Each grill lid is a half cylinder closed by two identical end plates, so 40,000 a year. Sizes are from the lid's axis and from the plate's outer face. The lid's skin, 0.6 mm thick with an outside radius of 190.7 mm, fits inside the plate's edge. Shut, the plate rests on the top of the bowl's end, 8 mm below the axis. That end begins 13 mm inboard with a corner of 4.5 mm radius, so its top is flat from 17.5 mm on. The lid turns 88 degrees about a pivot 176 mm to the rear and 20 mm below the axis, and must swing past the bowl's corner there. A flat damper disc turns 41 degrees on an M5 screw 97 mm above the axis. It has four openings, 38 degrees wide between radii of 12 and 43 mm, and a stop tab that runs in one opening of the plate. For its lever to stop where it should, the plate's openings are turned 22 degrees clockwise from upright, seen from outside. If the lid drops open, a buffer 30 mm wide hits the plate's edge with about 540 N. Smoke is hot, and the lid should be light.

A shallow drawn half disc in 0.8 mm DC01 gives a flat face for the damper and a flange all round in one piece. Round the skin the flange is 11 mm deep, and is spot welded to it.

Along the straight lower edge the flange is 17 mm deep, so it reaches 4 mm onto the bowl's end. Its edge lies 0.5 mm short of the flat, where the rounded corner has dropped only 0.03 mm. That deep part stops 164 mm either side of the middle, 12 mm short of the pivot, so the lid can swing past the bowl's corner. Trimming both sides alike lets one part serve both ends.

The four vent openings are 46 degrees wide, which leaves room for the stop tab and its bend over the 41 degree turn. They are pierced after drawing, so they stay true.

The buffer meets the wall edge on: 540 N over 30 × 0.8 mm is about 23 MPa. The drawn corner has an outside radius of 2.4 mm, three thicknesses. Silicone paint goes on the welded lid.

The part in FreeCAD (millimetres):

```python
"""Lid end. The lid's axis is at x = y = 0 and the plate's outer face at z = 0; the shut lid's top is towards -Y, its inside towards +Z."""

import FreeCAD as App
import Part
from FreeCAD import Vector
from math import cos, radians, sin

LID_T = 0.6
SHEET = 0.8
M5_HOLE = 5.5
BOWL_X = 370
BOWL_R = 188
REAR_GAP = 0.5
LID_X, LID_R, LID_LAP = 383, BOWL_R + 2 * SHEET + REAR_GAP + LID_T, 11
LID_SEAT = LID_X - BOWL_X + 4
STRAIGHT = 8  # from the axis down to the lower edge, and the radius of that edge's corners
DRAW_R = 3  # outside radius of the drawn ends, in thicknesses; the shells stop short of it
HINGE_Y = 176
HINGE_DROP = 12
LID_VENT = 97
LID_VENT_TURN = 22
VENT_R0, VENT_R1 = 12, 43  # radii of the openings
VENT_ANGLE = 46


def polar(r, angle):
    return Vector(r * cos(radians(angle)), r * sin(radians(angle)), 0)


def sector(r0, r1, start, end, t):
    middle = (start + end) / 2
    outline = Part.Wire([
        Part.LineSegment(polar(r0, start), polar(r1, start)).toShape(),
        Part.Arc(polar(r1, start), polar(r1, middle), polar(r1, end)).toShape(),
        Part.LineSegment(polar(r1, end), polar(r0, end)).toShape(),
        Part.Arc(polar(r0, end), polar(r0, middle), polar(r0, start)).toShape(),
    ])
    return Part.Face(outline).extrude(Vector(0, 0, t))


def vents(angle, t, start=0):
    opening = sector(VENT_R0, VENT_R1, -angle / 2, angle / 2, t)
    corners = [e for e in opening.Edges if e.BoundBox.ZLength > t / 2]
    opening = opening.makeFillet(1.5, corners)
    return [opening.rotated(Vector(0, 0, 0), Vector(0, 0, 1), start + 90 * i) for i in range(4)]


def end_form(r, lap, t):
    """The outside of a drawn end, as a solid: a half disc whose flange laps over a shell of radius r."""
    r += t
    left, right = Vector(-r, 0, 0), Vector(r, 0, 0)
    lower_left, lower_right = Vector(STRAIGHT - r, STRAIGHT, 0), Vector(r - STRAIGHT, STRAIGHT, 0)
    outline = Part.Wire([
        Part.Arc(left, Vector(0, -r, 0), right).toShape(),
        Part.Arc(right, Vector(r - STRAIGHT, 0, 0) + polar(STRAIGHT, 45), lower_right).toShape(),
        Part.LineSegment(lower_right, lower_left).toShape(),
        Part.Arc(lower_left, Vector(STRAIGHT - r, 0, 0) + polar(STRAIGHT, 135), left).toShape(),
    ])
    form = Part.Face(outline).extrude(Vector(0, 0, lap))
    plate = min(form.Faces, key=lambda f: f.CenterOfMass.z)
    return form.makeFillet(DRAW_R * t, plate.Edges)


def drawn_end(r, lap, t, vent, turn=0):
    screw_hole = Part.makeCylinder(M5_HOLE / 2, t, Vector(0, -vent, 0))
    form = end_form(r, lap, t)
    open_face = max(form.Faces, key=lambda f: f.CenterOfMass.z)
    openings = [v.translated(Vector(0, -vent, 0)) for v in vents(VENT_ANGLE, t, turn)]
    return form.makeThickness([open_face], -t, 1e-4).cut(openings + [screw_hole])


# trimmed narrower where it swings past the bowl's corner, and round the shell
width = 2 * (HINGE_Y - HINGE_DROP)
trim = Part.makeCylinder(LID_R + STRAIGHT, LID_SEAT, Vector(0, 0, LID_LAP)).cut(
    Part.makeBox(width, STRAIGHT, LID_SEAT, Vector(-width / 2, STRAIGHT / 2, LID_LAP))
)

result = drawn_end(LID_R, LID_SEAT, SHEET, LID_VENT, LID_VENT_TURN).cut(trim)
Part.show(result)
```
